This part carries a servo motor on its machine and holds the drive-end bearing; 10,000 are needed a year. Stations run rearward from the mounting face, with x right and y up as seen from the rear. The machine has an 80 H7 recess 3 mm deep and four M6 threads on a 100 mm circle at 45°. An 88 mm square housing starts at 9.9, bored 78.5 H7, with M3 threads at (−40, 23.5), (23.5, 40), (40, −23.5) and (−23.5, −40), and a 1.5 mm cord O-ring seals that joint. The housing's corners are cut back to 28.3 mm from each centre line, with a 7 mm inner radius, so the machine's M6 screws go in from behind. A 47 × 14 mm ball bearing stands at 10 to 24, with a 2.5 mm washer and a 1.75 mm bore circlip ahead of it, then room for a 47 × 7 mm lip seal. Winding resin begins at 26, outside 61 mm diameter. The bearing brings 960 N radially and 250 N forward; the housing brings 7.91 N m.

The part joins two accurate fits, pilot and bearing seat, to a plate that can be rough. I die cast it in A380 and turn only the fits and seating faces. Pilot, mounting face and bearing bore are cut in one clamping, which keeps them concentric.

The 47 mm bore runs straight from the front to a lip at 24, so bearing, washer, circlip and seal all enter from the front. The hub is 55 mm outside, which leaves 4 mm round the bearing.

Solid metal would cast badly, so pockets from the front and bays from the rear leave a 3.2 mm skin, with eight 2.4 mm ribs tying hub to spigot. The spokes are cored from behind.

The housing screws sit in notches in the plate's edges with their floor at 5.6. Their 3 mm heads end 2.6 mm below the mounting face. The spigot is 78.46 mm across and 7 mm long; its groove squeezes the cord by about a fifth.

The model, in FreeCAD:

```python
"""Front flange."""

import FreeCAD as App
import Part
from FreeCAD import Vector
from math import acos, asin, atan2, cos, degrees, hypot, pi, radians, sin, sqrt, tan

FLANGE, FLANGE_R, FLANGE_T = 89.4, 5, 9.9
BOLT_CIRCLE, BOLT_HOLE = 100, 7
PILOT_D, PILOT_H, PILOT_EDGE = 80, 2.8, 0.8
POCKET_IN, POCKET_OUT, POCKET_FLOOR, SPOKE = 26, 37, 6.7, 8
PAD_CIRCLE, PAD_ANGLE, PAD_D, MARK_D, MARK_DEPTH = 68, 13, 6.6, 5, 0.4
NOTCH_FLOOR, NOTCH_R, NOTCH_FROM, NOTCH_TO = 5.6, 3.6, 14.2, 28.6
FRONT_HUB_D, FRONT_HUB_END, LIP_D = 55, 26.5, 41
WEB, WEBS, RIB_STEP, BAY_IN, BAY_OUT = 2.4, 8, 2, 29, 34.6  # ribs on the inner side
SPOKE_CORE_AT, SPOKE_CORE_W, SPOKE_CORE_FLOOR = (31.6, 33.2), 4.9, 0
RIM_CORE_R, RIM_CORE_AT, RIM_CORE_ARC, RIM_CORE_W, RIM_CORE_DEPTH = 41.4, 17, 62, 2.6, 6
RIB_CORE_AT, RIB_CORE_D = (40.4, 24.8), 4.6
STOCK, DRAFT, CORE_DRAFT, CAST_R = 0.4, 1.5, 3, 0.8
M3_CLEAR = 3.4
LEAD_IN = 0.5
EDGE_BREAK = 0.3  # chamfer on the cut edges that a hand meets
PORT = (40, 23.5)  # screw holes opposite the housing's threads: across the side, along the side
FRONT_PORTS = [(-PORT[0], PORT[1]), (PORT[1], PORT[0]), (PORT[0], -PORT[1]), (-PORT[1], -PORT[0])]
FRONT_REGISTER = 78.5
SPIGOT_L, SPIGOT_PLAY, SPIGOT_WALL = 7, 0.04, 3.6
SEAL_GROOVE_W = 2
SEAL_GROOVE_H = 1.2
SEAL_AT = 3.5
SEAT_PLAY = 0.02
FRONT_BEARING, FRONT_BEARING_AT = (20, 47, 14, 28.6), 10  # 6204, fixed
BORE_RING_D = 49.5
BORE_RING_T = 1.75
RING_PLAY = 0.1
SUPPORT_RING = (46.8, 37, 2.5)
BORE_RING_AT = FRONT_BEARING_AT - SUPPORT_RING[2] - BORE_RING_T


def polar(r, angle):
    return r * cos(radians(angle)), r * sin(radians(angle))


def lean(height, angle):
    """How far a face with that draft moves over that height."""
    return height * tan(radians(angle))


def rounding(before, at, after, radius):
    """The fillet of a corner: its centre, and its start, middle and end."""
    u, v = (before - at).normalize(), (after - at).normalize()
    half, inward = u.getAngle(v) / 2, (u + v).normalize()
    centre = at + inward * (radius / sin(half))
    reach = radius / tan(half)
    return centre, (at + u * reach, centre - inward * radius, at + v * reach)


def turned(*points):
    """A solid of revolution about Z from its half section: corners (r, z), or (r, z, fillet radius)."""
    corners = [Vector(p[0], 0, p[1]) for p in points]
    paths = []
    for i, p in enumerate(points):
        if len(p) == 3:
            paths.append(rounding(corners[i - 1], corners[i], corners[(i + 1) % len(points)], p[2])[1])
        else:
            paths.append((corners[i],))
    edges = []
    for i, path in enumerate(paths):
        edges.append(Part.LineSegment(paths[i - 1][-1], path[0]).toShape())
        if len(path) == 3:
            edges.append(Part.Arc(*path).toShape())
    return Part.Face(Part.Wire(edges)).revolve(Vector(0, 0, 0), Vector(0, 0, 1), 360)


def outline(circles, z, inset=0):
    """A smooth counterclockwise outline along circles (x, y, r); r is negative where the outline is hollow."""
    normals = []
    for (x1, y1, r1), (x2, y2, r2) in zip(circles, circles[1:] + circles[:1]):
        along = (r1 - r2) / hypot(x2 - x1, y2 - y1)
        if abs(along) > 1 - 1e-9:  # the circles touch
            along = round(along)
        normals.append(atan2(y2 - y1, x2 - x1) - acos(along))
    arcs = []
    for i, (x, y, r) in enumerate(circles):
        start, end = normals[i - 1], normals[i]
        sweep = (end - start) % (2 * pi) if r > 0 else -((start - end) % (2 * pi))
        arcs.append([Vector(x + (r - inset) * cos(a), y + (r - inset) * sin(a), z)
                     for a in (start, start + sweep / 2, start + sweep)])
    edges = []
    for arc, following in zip(arcs, arcs[1:] + arcs[:1]):
        edges.append(Part.Arc(*arc).toShape())
        if (following[0] - arc[2]).Length > 1e-5:
            edges.append(Part.LineSegment(arc[2], following[0]).toShape())
    return Part.Wire(edges)


def drafted(circles, z, height, draft):
    """A solid that narrows from its outline at z over that height, up or down."""
    return Part.makeLoft([outline(circles, z), outline(circles, z + height, lean(abs(height), draft))], True, True)


def round_floor(solid, z, radius):
    return solid.makeFillet(radius, [e for e in solid.Edges if abs(e.CenterOfMass.z - z) < 1e-4])


def around(count, *shapes):
    """Copies of the shapes, spread evenly about Z."""
    return [s.rotated(Vector(0, 0, 0), Vector(0, 0, 1), k * 360 / count) for s in shapes for k in range(count)]


def flat_at(part, z):
    """The largest face of the part that lies flat at that height."""
    flats = [f for f in part.Faces if isinstance(f.Surface, Part.Plane)
             and abs(f.Surface.Axis.z) > 0.9999 and abs(f.CenterOfMass.z - z) < 1e-4]
    return max(flats, key=lambda f: f.Area)


def arc_slot(radius, middle, arc, width):
    return [(0, 0, radius + width / 2), (*polar(radius, middle + arc / 2), width / 2),
            (0, 0, -(radius - width / 2)), (*polar(radius, middle - arc / 2), width / 2)]


def spigot_cut(register, face, way):
    """What the lathe takes off round a spigot that stands from its face along way."""
    r, root = (register - SPIGOT_PLAY) / 2, register / 2 - SEAL_GROOVE_H
    near, far = SEAL_AT - SEAL_GROOVE_W / 2, SEAL_AT + SEAL_GROOVE_W / 2
    points = [(FLANGE, 0), (r, 0), (r, near), (root, near), (root, far), (r, far), (r, SPIGOT_L - LEAD_IN), (r - 2 * LEAD_IN, SPIGOT_L + LEAD_IN), (FLANGE, SPIGOT_L + LEAD_IN)]
    return turned(*[(x, face + way * z) for x, z in points])


def flange_pocket():
    """One of four pockets between the spokes; an ejector pad stands on both sides of each spoke."""
    along, aside = polar(PAD_CIRCLE / 2, PAD_ANGLE)
    r, pad = 1.5, PAD_D / 2
    by_spoke, by_pad = SPOKE / 2 + r, aside + pad + r
    # roundings beside one spoke, from the hub outwards: along the spoke, aside of it, radius
    side = [(sqrt((POCKET_IN + r) ** 2 - by_spoke ** 2), by_spoke, r),
            (along - pad - r, by_spoke, r),
            (along, aside, -pad),
            (sqrt((POCKET_OUT - r) ** 2 - by_pad ** 2), by_pad, r)]
    right = [((u - v) * sqrt(0.5), (u + v) * sqrt(0.5), radius) for u, v, radius in side]
    left = [(-x, y, radius) for x, y, radius in reversed(right)]
    mouth = [(0, 0, POCKET_OUT)] + left + [(0, 0, -POCKET_IN)] + right
    pocket = drafted(mouth, -PILOT_H - STOCK, POCKET_FLOOR + PILOT_H + STOCK, CORE_DRAFT)
    return round_floor(pocket, POCKET_FLOOR, 0.7)


def flange_notch():
    """Room for a screw's head in the flange's edge."""
    r, outside = NOTCH_R - 0.2, 0.5  # the outer corners lie clear of the flange
    points = [(-PORT[0] + NOTCH_R, PORT[1] - 1.8, r), (-PORT[0] + NOTCH_R, NOTCH_TO - 1.2, r),
              (-FLANGE / 2 - 2, NOTCH_TO + 0.3, outside), (-FLANGE / 2 - 2, NOTCH_FROM - 1.8, outside)]
    corners = [Vector(x, y, 0) for x, y, radius in points]
    mouth = []
    for i, (x, y, radius) in enumerate(points):
        centre = rounding(corners[i - 1], corners[i], corners[(i + 1) % 4], radius)[0]
        mouth.append((centre.x, centre.y, radius))
    return drafted(mouth, -STOCK, NOTCH_FLOOR + STOCK, 2)


def flange_bay():
    """The hollow between two ribs of the inner side."""
    r = 1.8
    outer, inner = [(d, 180 / WEBS - degrees(asin((WEB / 2 + r) / d))) for d in (BAY_OUT - r, BAY_IN + r)]
    mouth = [(0, 0, BAY_OUT), (*polar(*outer), r), (*polar(*inner), r),
             (0, 0, -BAY_IN), (*polar(inner[0], -inner[1]), r), (*polar(outer[0], -outer[1]), r)]
    bay = drafted(mouth, FLANGE_T + SPIGOT_L - RIB_STEP, -(SPIGOT_L - RIB_STEP), CORE_DRAFT + 1)
    return round_floor(bay, FLANGE_T, CAST_R)


def flange_cores():
    """Hollows cored from the inner side: behind the spokes and their pads, and under the housing's wall and ribs."""
    mouth, depth = FLANGE_T + SPIGOT_L, FLANGE_T + SPIGOT_L - SPOKE_CORE_FLOOR
    half = (2 * (SPOKE_CORE_AT[1] - SPOKE_CORE_AT[0]) - 1) / 2
    slot = [(*polar(SPOKE_CORE_AT[0] + d, 45), SPOKE_CORE_W / 2) for d in (-half, half)]
    spoke = drafted(slot, mouth, -depth, CORE_DRAFT)
    pads = drafted(arc_slot(SPOKE_CORE_AT[1], 45, 2 * PAD_ANGLE - 4, SPOKE_CORE_W - 0.4), mouth, -depth, CORE_DRAFT)
    spoke = round_floor(spoke.fuse(pads).removeSplitter(), SPOKE_CORE_FLOOR, 0.6)

    back = FLANGE_T + STOCK
    rim = drafted(arc_slot(RIM_CORE_R, RIM_CORE_AT, RIM_CORE_ARC, RIM_CORE_W), back, -RIM_CORE_DEPTH, CORE_DRAFT + 1)
    rib = Part.makeCone(RIB_CORE_D / 2, RIB_CORE_D / 2 - lean(RIM_CORE_DEPTH, CORE_DRAFT + 1), RIM_CORE_DEPTH,
                        Vector(RIB_CORE_AT[0], RIB_CORE_AT[1], back), Vector(0, 0, -1))
    rim, rib = [round_floor(core, back - RIM_CORE_DEPTH, 0.6) for core in (rim, rib)]
    return around(4, spoke, rim, rib)


def flange_casting():
    front, back, pilot = -PILOT_H - STOCK, FLANGE_T + STOCK, PILOT_D / 2 + STOCK
    seat, lip_at = FRONT_BEARING[1] / 2 - 0.3, FRONT_BEARING_AT + FRONT_BEARING[2] - STOCK
    spigot, spigot_end = FRONT_REGISTER / 2 + STOCK, FLANGE_T + SPIGOT_L
    spigot_in, rib_top = FRONT_REGISTER / 2 - SPIGOT_WALL, spigot_end - RIB_STEP
    c = FLANGE / 2 - FLANGE_R
    plate = drafted([(c, c, FLANGE_R), (-c, c, FLANGE_R), (-c, -c, FLANGE_R), (c, -c, FLANGE_R)], back, -(back + STOCK), DRAFT)
    boss = turned((0, front), (pilot, front), (pilot + lean(PILOT_H, DRAFT), -STOCK, CAST_R), (pilot + 2, -STOCK), (pilot + 2, 0), (0, 0))
    # inner side: spigot, bearing hub and the ribs between them
    inner = turned((0, FLANGE_T), (spigot + lean(SPIGOT_L, DRAFT), FLANGE_T), (spigot, spigot_end),
                   (spigot_in, spigot_end), (spigot_in - lean(RIB_STEP, CORE_DRAFT), rib_top, CAST_R), (FRONT_HUB_D / 2 + lean(FRONT_HUB_END - rib_top, CORE_DRAFT), rib_top, CAST_R),
                   (FRONT_HUB_D / 2, FRONT_HUB_END, 1), (0, FRONT_HUB_END))
    casting = plate.fuse(boss).fuse(inner).removeSplitter()
    casting = casting.cut(around(WEBS, flange_bay()))
    # the cored bore
    casting = casting.cut(turned((0, front), (seat, front), (seat - lean(lip_at - front, DRAFT), lip_at, CAST_R), (LIP_D / 2, lip_at),
                                 (LIP_D / 2 + lean(FRONT_HUB_END - lip_at, CORE_DRAFT), FRONT_HUB_END), (0, FRONT_HUB_END)))
    casting = casting.cut(around(4, flange_pocket(), flange_notch()))
    casting = casting.cut(flange_cores())
    # marks of the ejector pins
    pads = [polar(PAD_CIRCLE / 2, 45 + 90 * k + side * PAD_ANGLE) for k in range(4) for side in (-1, 1)]
    depth = STOCK + MARK_DEPTH
    casting = casting.cut([Part.makeCone(MARK_D / 2, MARK_D / 2 - lean(depth, 10), depth, Vector(x, y, front)) for x, y in pads])
    bolt = BOLT_HOLE / 2 - 0.2
    hole = Part.makeCone(bolt, bolt - lean(back + STOCK, CORE_DRAFT), back + STOCK, Vector(*polar(BOLT_CIRCLE / 2, 45), -STOCK))
    return casting.cut(around(4, hole)).removeSplitter()


def pocket_mouths(flange):
    return [w for w in flat_at(flange, -PILOT_H).Wires if len(w.Edges) > 1]


pilot, seat = PILOT_D / 2, (FRONT_BEARING[1] + SEAT_PLAY) / 2
groove_at, groove_end, lip_at = BORE_RING_AT - RING_PLAY, BORE_RING_AT + BORE_RING_T, FRONT_BEARING_AT + FRONT_BEARING[2]
flange = flange_casting()
# mounting face, pilot, ring groove and the one bore for seal and bearing are turned in one clamping
flange = flange.cut(turned((0, -PILOT_H - 1), (FLANGE, -PILOT_H - 1), (FLANGE, 0), (pilot, 0), (pilot, -PILOT_H + PILOT_EDGE), (pilot - PILOT_EDGE, -PILOT_H),
                           (seat + 0.3, -PILOT_H), (seat, -PILOT_H + 0.3), (seat, groove_at), (BORE_RING_D / 2, groove_at), (BORE_RING_D / 2, groove_end), (seat, groove_end),
                           (seat, lip_at), (0, lip_at)))
flange = flange.cut(spigot_cut(FRONT_REGISTER, FLANGE_T, 1))
through = FLANGE_T + 2 * PILOT_H
holes = around(4, Part.makeCylinder(BOLT_HOLE / 2, through, Vector(*polar(BOLT_CIRCLE / 2, 45), -PILOT_H)))
holes += [Part.makeCylinder(M3_CLEAR / 2, through, Vector(x, y, -PILOT_H)) for x, y in FRONT_PORTS]
flange = flange.cut(holes).removeSplitter()
# edges that a hand meets: rim and mounting holes on both faces, mouths of the pockets
for level in (0, FLANGE_T):
    flange = flange.makeChamfer(EDGE_BREAK, flat_at(flange, level).OuterWire.Edges)
flange = flange.makeChamfer(EDGE_BREAK, [e for e in flange.Edges if e.isClosed()
                                         and abs(hypot(e.CenterOfMass.x, e.CenterOfMass.y) - BOLT_CIRCLE / 2) < 1e-3])
flange = flange.makeChamfer(EDGE_BREAK, [e for w in pocket_mouths(flange) for e in w.Edges])

result = flange
Part.show(result)
```
